An autoclave's lid hangs under a beam that swings about this upright post, and when the lid is clamped against steam the beam pulls the post upward with 13 kN. The post stands in an M20 thread in a steel lug on the vessel; measured from the lug's top face, the beam's bronze bush, of 24 mm bore, sits between 98 and 138 mm and must stay free to turn, and a loose sleeve of 32.3 mm bore surrounds the post from the lug up to 97.7 mm. With the lid open, 21 kg hangs 236 mm to one side and somebody may lean on the beam 504 mm out with 150 N; it has to last 15,000 openings near steam and spilt water, at 1,500 posts a year.

The post is turned from 420 stainless, hardened to 30 HRC, and its journal is then ground. It needs a hard, smooth surface for the bronze to run on and has to resist wet steam.

A 32 mm body fills the sleeve with 0.3 mm to spare and ends in a shoulder at 98 mm that carries the bush. The journal above is 23.88 mm, so the bush has 0.12 mm of play. It is 40.5 mm long for a 40 mm bush. A washer and nut on the M20 top therefore tighten against the journal's end, and the beam still swings.

Clamped, the weakest section is the 16.4 mm relief above the lower thread: 13,000 / 211 = 62 MPa. Open, the bending is 21 × 9.81 × 0.236 + 150 × 0.504 = 124 N m, which puts at most 124,000 / 433 = 286 MPa into the same relief.

A 4 mm hole in the body takes a pin spanner, and the sleeve covers it afterwards.

The part in CadQuery (millimetres):

```python
"""Pivot post; z = 0 lies 8 mm above the lug's top face."""

import cadquery as cq

TOP_Z = 870
FLANGE_H = 28
SEAT_Z = TOP_Z + 20
LUG_Z = SEAT_Z - FLANGE_H
STUD_L = 30
END_LOW = 99
END_HIGH = 130
END_PLAY = 0.5
JOURNAL = 24
BUSH_FLANGE = 9
PIVOT_D = 32

POST_LOW = LUG_Z - TOP_Z
BUSH_LOW, JOURNAL_TOP, JOURNAL_FIT = END_LOW - BUSH_FLANGE, END_HIGH + END_PLAY, JOURNAL - 0.12


def stud(d, z):
    """M20 with its relief, under a shoulder of diameter d."""
    return [(8.5, z - STUD_L), (10, z - STUD_L + 1.5), (10, z - 6.5), (8.2, z - 4.5), (8.2, z), (d / 2, z)]


PIVOT_STUD = stud(PIVOT_D, POST_LOW)
PIVOT_TOP = [(PIVOT_D / 2, BUSH_LOW), (JOURNAL_FIT / 2, BUSH_LOW), (JOURNAL_FIT / 2, JOURNAL_TOP), (10, JOURNAL_TOP), (10, JOURNAL_TOP + 20.5), (8.5, JOURNAL_TOP + 22)]  # M20
SPANNER_D = 4
SPANNER_DEEP = 8
PIVOT_SPANNER_Z = 20

result = (
    cq.Workplane("XZ")
    .polyline([(0, PIVOT_STUD[0][1]), *PIVOT_STUD, *PIVOT_TOP, (0, PIVOT_TOP[-1][1])])
    .close()
    .revolve(360, (0, 0, 0), (0, 1, 0))
    .copyWorkplane(cq.Workplane("YZ", origin=(PIVOT_D / 2, 0, PIVOT_SPANNER_Z)))
    .circle(SPANNER_D / 2)
    .cutBlind(-SPANNER_DEEP)
)
```
